This upright joins a balanced lift door to its left drawer slide. Datum: slide's mounting face x = 0 (inwards), back of the door sheet y = 0 (rearwards), door's lower edge z = 0.

- Door: M5 studs with 6.5 mm collars at x = 20, z = 55, 365 and 675. Folds end at z = 1.5 and start at 728.5; a pane starts at x = 83.8. Allow 3 mm of sideways setting.
- Slide: M4 screws at y = 41.5, z = 373 and 638.
- Rope fork: 5 mm pin at y = 71.5, z = 48; slot 2.4 wide, ending 10 above the pin.
- Top stop: a rubber buffer, centred at y = 84.5, underside at z = 86 with the door up.
- Door shut: a kerb below reaches z = 4.

If the other rope parts, this one carries 139 N. Make 40 a year, and 40 mirrored, which also hold a 5 mm sensor stud at y = 78.5, z = 24. One blank should serve both.

Door, slide, rope and buffer all meet here, so I put every interface on one bent sheet: 2 mm DC01 steel, laser cut, bent once and powder coated. Two millimetres fits the fork's 2.4 mm slot.

The 34 mm foot lies on the door. Its slots, 13 x 7 mm, let the 6.5 mm collars shift 3.25 mm each way, so the stile is set against its slide before the nuts are tightened. Two clinched M4 nuts take the slide's screws.

At the bottom an ear, 50 mm high, reaches back to the rope. With 139 N acting 17 mm behind the web, it sees 139 x 17 / (2 x 50² / 6) = 2.8 MPa. The pin's hole is 8 mm below the ear's top, which leaves 2 mm to the end of the fork's slot. Behind the fork, a 12 mm wide horn rises to meet the buffer.

The stile starts at z = 6, 2 mm above the kerb. The sensor's hole stays unused on this side, because both hands share the blank.

The part in build123d (millimetres):

```python
"""Left stile, drawn at its place in the machine with the door up: the brief's datum lies at x = 107.7, y = 1.5, z = 1422."""

from math import asin, degrees
from build123d import *

BALL_BEARING_SLIDE_DEEP = 12.7  # thickness, from cabinet to drawer
BALL_BEARING_SLIDE_T = 1.2  # steel thickness
BALL_BEARING_SLIDE_CX = [37, 293, 549]  # screw holes of the cabinet rail, back from the front end
BALL_BEARING_SLIDE_DX = [35, 300, 565]  # screw holes of the drawer rail, back from the front end
PLANETARY_GEAR_MOTOR_PCD = 28  # bolt circle
W, D, H = 2050, 1230, 1630
T = 1.5  # covers and doors, bent at an inside radius of one thickness
CORNER = 95
Z_DECK, SKIN, PLATE = 900, 1.5, 8  # stainless skin on an aluminium plate
Z_PLATE = Z_DECK - SKIN - PLATE
MULLION = 96
BAY = (W - 2 * CORNER - 2 * MULLION) / 3
BAYS = [CORNER + BAY / 2 + i * (BAY + MULLION) for i in range(3)]
MULLIONS = [x + (BAY + MULLION) / 2 for x in BAYS[:2]]
TUBE = 40
BEAM = 80
INSET = 30
HALF = TUBE / 2
CASTOR_H, BOSS_H, PAIR = 60, 12, 36
Z_FRAME = CASTOR_H + BOSS_H
Z_FLOOR, Z_BEAM = Z_FRAME + TUBE, Z_PLATE - BEAM
Z_SKIRT, Z_BAND = Z_FRAME - T, Z_BEAM - T
Y_FRONT, Y_REAR = INSET + HALF, D - T - HALF
LEGS = [INSET + HALF, *[x + s * PAIR for x in MULLIONS for s in (-1, 1)], W - INSET - HALF]
CROSS_BEAMS = [LEGS[0], W / 2 - 560, W / 2, W / 2 + 560, LEGS[-1]]
LEG_HOLES = [200, 720]
FLOOR_T = 2
Z_SHELF = Z_FLOOR + FLOOR_T
Z_ROOF = H - 2 * T
Z_RAIL = Z_ROOF - TUBE
OPENING = (CORNER, 1565)
X_MID = sum(OPENING) / 2
POSTS = [OPENING[0] - HALF, OPENING[1] + HALF, W - CORNER + HALF]
REAR_POSTS = [POSTS[0], X_MID, POSTS[2]]
Y_POST, Y_HEAD = 64, 84
Y_CONSOLE = Y_POST + BEAM / 2
Z_SILL = 1030
FILTER = 875
FILTER_Y = 625
FILTER_FRAME = FILTER + TUBE + 10
FILTER_RAILS = [(W - FILTER_FRAME) / 2, (W + FILTER_FRAME) / 2]
LUG = (30, 30, 4)
LIFT = 520
LIFT_H = 730
BUMPER_T = 2
Z_LIFT = Z_DECK + BUMPER_T + LIFT
SLIDE_DEEP, SLIDE_T = BALL_BEARING_SLIDE_DEEP, BALL_BEARING_SLIDE_T
Y_SLIDE = 43
Z_SLIDE = 1575
STILE_T, STILE_END, STILE_FOOT, STUD_IN, EAR_H, HORN_H = 2, 6, 34, 20, 50, 80
Z_STILE = Z_LIFT + STILE_END
Y_SENSOR = 80
Z_TAG = Z_STILE + 18
CABLE_XS = [OPENING[0] + SLIDE_DEEP + STILE_T / 2, OPENING[1] - SLIDE_DEEP - STILE_T / 2]
PITCH_R = 20
Y_FORK = 73
Z_FORK = Z_STILE + EAR_H - 8
FORK_W = 10
Y_AXLE = 1110
BLOCK_H = 19
BLOCK_HOLES = 56
Z_AXLE = Z_RAIL - BLOCK_H
Y_WEIGHT = Y_AXLE + PITCH_R
GUIDE_LUG_R = 70
GUIDE_LUG_T = 3
X_MOTOR, BRACKET_T = 1650, 3
HOOD_YS = (130, 1120)
Y_LAMP, LAMP_HOLES = FILTER_Y - FILTER_FRAME / 2, 640
Z_PORTS = 967
X_COVER = 1621
X_SERVICE = 1751
COVER = (74, 72, 15)
COVER_HOLES = 60
SERVICE_HOLES = 24
BOARD, BOARD_HOLES, STANDOFF_H = (260, 110, 1.6), (125, 100, 3, 2), 12
NEST_FLOOR = 10
NEST_HOLES = 60
NESTS = [Pos(380 + 142 * i, 700, Z_DECK) for i in range(3)]
Y_COLUMN = 1030
COLUMN_T = 5
NOZZLE_AT = (139, 930, 1050)
NOZZLE_HOLES = 26
NOZZLE_ARM_T = 6
X_NOZZLE_AXIS = 188
SLIDER_HOLES = (-47, -32)
PIPETTE_AT = (252, 975, 1097)  # the end of its tip cone, parked; the arm takes it to tips, vessels and chute
Z_SOCKETS = (1160, 1230, 1347)  # behind the column: into the nozzle axis, out of it, and into the charger
CLAMP_AT, CLAMP_H, CLAMP_T = (1830, 500), 100, 6  # body clamp for uncapping
TRACK_W = 140
CARRIAGE_H = 42
TRACK_FOOT = 4
WASHER_T = 1.6
ARM_X, ARM_Y = 966, 850
PEDESTAL_H = 58
PEDESTAL_FLANGE = 8
PEDESTAL_PCD = 86
UPPER_ARM, FOREARM, SHOULDER_TILT, ELBOW_BEND, WRIST_TURN = 350, 310, 18, 89, 34
TOOL_PCD = 50  # ISO 9409-1-50-4-M6
JAW_Z = 80
JAW_X = 15
JAW_HOLES = (13, 24)
FINGER_FOOT = 8
Y_BACKPLATE = Y_REAR - HALF - FLOOR_T
SUPPLY_AT = (1750, 330)
CONTROLLER_AT = (1795, 580)
GUARD_XS = (1625, W - 4)
Y_GUARD = 1050
PUMP_AT = (580, 460)
UP, DOWN, LEFT, RIGHT, FRONT, BACK = (0, 0, 1), (0, 0, -1), (-1, 0, 0), (1, 0, 0), (0, -1, 0), (0, 1, 0)
CUT = Mode.SUBTRACT


def seats(xs, ys, zs, way):
    """A grid of places whose z axes point one way."""
    return [Plane((x, y, z), z_dir=way).location for x in xs for y in ys for z in zs]


def circle_of(place, pcd, start=45):
    return [place * Rot(Z=start + 90 * i) * Pos(pcd / 2, 0) for i in range(4)]


def about(middle, span):
    return [middle - span / 2, middle + span / 2]


def on_front(x, z, y=0):
    return Pos(x, y, z) * Rot(X=90)


def on_side(y, z, x=W):
    return Plane((x, y, z), BACK, RIGHT).location


FLIP = Rot(X=180)
JAMBS = [(OPENING[0], RIGHT), (OPENING[1], LEFT)]
SLIDES = [Plane((x, Y_SLIDE, Z_SLIDE), UP, way).location for x, way in JAMBS]
STILE_STUDS = seats([OPENING[0] + SLIDE_DEEP + STUD_IN, OPENING[1] - SLIDE_DEEP - STUD_IN], [T], [Z_LIFT + LIFT_H / 2 + dz for dz in (-310, 0, 310)], BACK)
FORKS = [Pos(x, Y_FORK, Z_FORK) * Rot(Z=180 * i) for i, x in enumerate(CABLE_XS)]
FORK_PIN = on_side(0, 0, FORK_W / 2)
BLOCK_XS = POSTS[:2] + FILTER_RAILS[:1]
GUIDE_LUGS = [Pos(x, Y_WEIGHT, Z_SHELF + GUIDE_LUG_T) for x in CABLE_XS]
GUIDE_LUGS += [Pos(x, Y_WEIGHT, Z_BEAM - GUIDE_LUG_T) * Rot(Z=degrees(asin((beam - x) / GUIDE_LUG_R))) * Rot(Y=180) for x, beam in zip(CABLE_XS, CROSS_BEAMS[::3])]
MOTOR = on_side(Y_AXLE, Z_AXLE, X_MOTOR) * FLIP
BOARD_AT = Plane((1780, T + STANDOFF_H, 1400), LEFT, BACK).location
STANDOFFS = [BOARD_AT * hole for hole in GridLocations(*BOARD_HOLES)]
NOZZLE_AXIS = Pos(X_NOZZLE_AXIS, Y_COLUMN, NOZZLE_AT[2] + NOZZLE_ARM_T)
CARRIAGE = Pos(ARM_X, ARM_Y, Z_DECK)
PEDESTAL = CARRIAGE * Pos(Z=CARRIAGE_H)
ARM_BASE = PEDESTAL * Pos(Z=PEDESTAL_H)
TURRET = ARM_BASE * Pos(Z=24)
SHOULDER = TURRET * Pos(Z=76) * Rot(Y=-SHOULDER_TILT)
ELBOW = SHOULDER * Pos(Z=UPPER_ARM) * Rot(Y=-ELBOW_BEND)
WRIST = ELBOW * Pos(Z=FOREARM) * Rot(Y=SHOULDER_TILT + ELBOW_BEND)
HAND_OFFSET = Pos(-56, 58, -80)
HAND = WRIST * HAND_OFFSET * Rot(Z=WRIST_TURN)
TOOL_OFFSET = on_front(0, -34, -50)
TOOL = HAND * TOOL_OFFSET
GRIPPERS = [TOOL, Plane((*CLAMP_AT, Z_DECK + CLAMP_H), FRONT, LEFT).location]
JAWS = [place * Rot(Z=turn) * Pos(JAW_X, 0, JAW_Z) for place in GRIPPERS for turn in (0, 180)]
SIDE_YS = [150, 590, 1030]
SCREWS = {
    "Floor screw": ("ISO7380 M4x10", seats([LEGS[i] for i in (0, 1, 4, 5)], [120, 1070], [Z_SHELF], UP)),
    "Backplate screw": ("ISO7380 M4x10", seats(LEGS[4:], [Y_BACKPLATE], LEG_HOLES, FRONT)),
    "Supply screw": ("ISO7380 M4x6", seats(about(SUPPLY_AT[0], 150), [Y_REAR - HALF], about(SUPPLY_AT[1], 50), BACK)),
    "Controller screw": ("ISO7380 M4x10", seats(about(CONTROLLER_AT[0], 260), [Y_REAR - HALF], about(CONTROLLER_AT[1], 160), BACK)),
    "Pump screw": ("ISO7380 M4x6", seats(about(PUMP_AT[0], 85), about(PUMP_AT[1] + 70, 100), [Z_SHELF + 2], UP)),
    "Deck screw": ("ISO10642 M4x16", seats(CROSS_BEAMS, [110, 630, 1140], [Z_DECK - SKIN], UP)),
    "Lug screw": ("ISO4762 M6x12", seats(POSTS, [Y_CONSOLE + 18], [Z_DECK + LUG[2]], UP) + seats(REAR_POSTS, [Y_REAR - HALF - 18], [Z_DECK + LUG[2]], UP)),
    "Track screw": ("ISO4762 M6x14", seats([390, 830, 1270, 1710], about(ARM_Y, TRACK_W - 16), [Z_DECK + TRACK_FOOT + WASHER_T], UP)),
    "Pedestal screw": ("ISO4017 M5x16", circle_of(PEDESTAL * Pos(Z=PEDESTAL_FLANGE), PEDESTAL_PCD)),
    "Arm screw": ("ISO4017 M5x16", circle_of(ARM_BASE * Pos(Z=-PEDESTAL_FLANGE) * FLIP, PEDESTAL_PCD, 0)),
    "Gripper screw": ("ISO4762 M6x16", [seat for place in GRIPPERS for seat in circle_of(place * Pos(Z=10), TOOL_PCD)]),
    "Finger screw": ("ISO4762 M4x16", [jaw * Pos(x, 0, FINGER_FOOT) for jaw in JAWS for x in JAW_HOLES]),
    "Clamp screw": ("ISO4762 M6x14", seats([CLAMP_AT[0] + 40], about(CLAMP_AT[1], 50), [Z_DECK + CLAMP_T], UP)),
    "Nest screw": ("ISO10642 M5x20", [nest * Pos(0, y, NEST_FLOOR) for nest in NESTS for y in about(0, NEST_HOLES)]),
    "Column screw": ("ISO7380 M5x12", seats([118, 148], [Y_COLUMN + 28], [Z_DECK + COLUMN_T], UP)),
    "Sill screw": ("ISO7380 M4x10", seats([CORNER + COLUMN_T], [Y_COLUMN + 28], [Z_SILL], RIGHT)),
    "Guard screw": ("ISO7380 M4x6", seats([1680, 1930], [Y_GUARD - 11], [Z_SHELF + T], UP) + seats([GUARD_XS[0] - 11], [Y_BACKPLATE - T], [330, 410], FRONT)),
    "Guide screw": ("ISO7380 M4x10", [lug * Pos(Y=-GUIDE_LUG_R) for lug in GUIDE_LUGS]),
    "Fork screw": ("ISO7380 M5x10", [fork * FORK_PIN for fork in FORKS]),
    "Charger screw": ("ISO7380 M4x12", seats([PIPETTE_AT[0]], [Y_COLUMN + COLUMN_T], about(Z_SOCKETS[2], 80), BACK)),
    "Axis screw": ("ISO7380 M4x12", seats([X_NOZZLE_AXIS], [Y_COLUMN + COLUMN_T], [1100, 1290], BACK)),
    "Slider screw": ("ISO4762 M4x16", [NOZZLE_AXIS * Pos(Y=y, Z=-NOZZLE_ARM_T) * FLIP for y in SLIDER_HOLES]),
    "Nozzle screw": ("ISO4762 M4x16", seats(about(NOZZLE_AT[0], NOZZLE_HOLES), [NOZZLE_AT[1]], [NOZZLE_AT[2] + NOZZLE_ARM_T], UP)),
    "Bearing screw": ("ISO4762 M6x16", seats(BLOCK_XS, about(Y_AXLE, BLOCK_HOLES), [Z_RAIL - 6], DOWN)),
    "Motor screw": ("ISO4762 M3x8", circle_of(MOTOR * Pos(Z=BRACKET_T), PLANETARY_GEAR_MOTOR_PCD)),
    "Bracket screw": ("ISO7380 M4x10", seats([X_MOTOR + 20, X_MOTOR + 45], [Y_REAR - HALF - BRACKET_T], [Z_RAIL + HALF], FRONT)),
    "Slide screw": ("wafer M4x6", [slide * Pos(-s, 0, SLIDE_T) for slide in SLIDES for s in BALL_BEARING_SLIDE_CX]),
    "Stile screw": ("wafer M4x6", [slide * Pos(LIFT - s, 0, SLIDE_DEEP - SLIDE_T) * FLIP for slide in SLIDES for s in BALL_BEARING_SLIDE_DX[:2]]),
    "Lamp screw": ("ISO7380 M4x10", seats(about(W / 2, LAMP_HOLES), [Y_LAMP], [Z_RAIL - 2], DOWN)),
    "Filter screw": ("ISO7380 M4x12", seats(FILTER_RAILS, about(FILTER_Y, 700), [Z_ROOF + T + 4], UP)),
    "Hood screw": ("ISO7380 M4x10", seats(FILTER_RAILS, [HOOD_YS[0] - 14, HOOD_YS[1] + 14], [H], UP)),
    "Fascia screw": ("ISO7380 M4x10", seats([X_MID - 600, X_MID, X_MID + 600], [Y_HEAD], [H], UP)),
    "Panel screw": ("ISO7380 M4x10", seats([1650, 1930], [Y_HEAD], [H], UP) + seats([1650, 1930], [Y_FRONT], [Z_DECK + T], UP)),
    "Board screw": ("ISO7045 M3x6", [place * Pos(Z=BOARD[2]) for place in STANDOFFS]),
    "Cover screw": ("ISO7045 M3x16", seats(about(X_COVER, COVER_HOLES), [3 - COVER[2]], [Z_PORTS], FRONT)),
    "Socket screw": ("ISO7045 M3x6", seats(about(X_SERVICE, SERVICE_HOLES), [0], [Z_PORTS], FRONT)),
    "Console screw": ("ISO7380 M4x10", seats(POSTS[1:], [Y_CONSOLE + T], [1000, 1500], BACK)),
    "Band screw": ("ISO7380 M4x10", seats([x for bay in BAYS for x in about(bay, 400)], [Y_FRONT], [Z_BAND], DOWN)),
    "Skirt screw": ("ISO7380 M4x10", seats([LEGS[0], LEGS[-1]], SIDE_YS, [Z_SKIRT, Z_BAND - T], DOWN)),
    "Side screw": ("ISO7380 M4x10", seats([POSTS[0], POSTS[2]], SIDE_YS, [H], UP) + seats([17, W - 17], SIDE_YS, [Z_DECK + T], UP)),
    "Rear panel screw": ("ISO7380 M4x10", seats([LEGS[i] for i in (0, 1, 4, 5)], [D], LEG_HOLES, BACK)),
    "Rear band screw": ("ISO7380 M4x10", seats(CROSS_BEAMS, [D], [Z_BEAM + BEAM / 2], BACK)),
    "Rear wall screw": ("ISO7380 M4x10", seats(REAR_POSTS, [D], [950, 1260, 1560], BACK)),
}
AT = {name.removesuffix(" screw"): places for name, (_, places) in SCREWS.items()}
SHEET_NUTS = [seat * Pos(Z=-grip) * FLIP for places, grip in (
    (AT["Pump"], 2 + FLOOR_T), (AT["Guard"], T + FLOOR_T), (AT["Stile"], SLIDE_T + STILE_T), (AT["Guide"][:2], GUIDE_LUG_T + FLOOR_T)) for seat in places]


def block(xs, ys, zs, mode=Mode.ADD):
    with Locations((sum(xs) / 2, sum(ys) / 2, sum(zs) / 2)):
        Box(*[abs(b - a) for a, b in (xs, ys, zs)], mode=mode)


def slab(size, z0, z1, r=0, at=Pos(), mode=Mode.ADD):
    with BuildSketch(Plane(at).offset(z0)) as outline:
        RectangleRounded(*size[:2], r) if r else Rectangle(*size[:2])
    extrude(outline.sketch, z1 - z0, mode=mode)


def drill(places, d, depth=18):
    with Locations(*places):
        Cylinder(d / 2, depth, align=(Align.CENTER, Align.CENTER, Align.MAX), mode=CUT)


def flange(middle, length, wall, leg, depth, t=T):
    """Folds an edge square, with a relief at each end. wall and leg are the outward normals that meet at middle."""
    plane = Plane(middle, -Vector(wall), Vector(wall).cross(Vector(leg)))
    slab((t, 2 * t), -length / 2 - 2 * t, length / 2 + 2 * t, at=plane.location * Pos(t / 2, t), mode=CUT)
    with BuildSketch(plane) as section:
        with BuildLine():
            CenterArc((2 * t, 2 * t), 2 * t, 180, 90)
            Polyline((2 * t, 0), (depth, 0), (depth, t), (2 * t, t))
            CenterArc((2 * t, 2 * t), t, 180, 90)
            Line((0, 2 * t), (t, 2 * t))
        make_face()
    extrude(section.sketch, length / 2, both=True)


x, high = OPENING[0] + SLIDE_DEEP, LIFT_H - 2 * STILE_END
with BuildPart() as stile:
    block((x, x + STILE_T), (T, Y_SLIDE + 13), (Z_STILE, Z_STILE + high))
    block((x, x + STILE_T), (T, 92), (Z_STILE, Z_STILE + EAR_H))  # ear for the rope's fork and the sensor's tag
    block((x, x + STILE_T), (80, 92), (Z_STILE, Z_STILE + HORN_H))  # horn for the buffer
    flange((x, T, Z_STILE + high / 2), high, LEFT, FRONT, STILE_FOOT, STILE_T)
    drill(SHEET_NUTS, 5.4)
    drill(seats([x], [Y_FORK], [Z_FORK], LEFT) + seats([x], [Y_SENSOR], [Z_TAG], LEFT), 5.4)
    with BuildSketch(*[Plane(stud.position, RIGHT, BACK) for stud in STILE_STUDS[:3]]):
        SlotOverall(13, 7)  # the stile is set against its slide before the nuts are tightened
    extrude(amount=STILE_T, mode=CUT)

result = stile.part
```
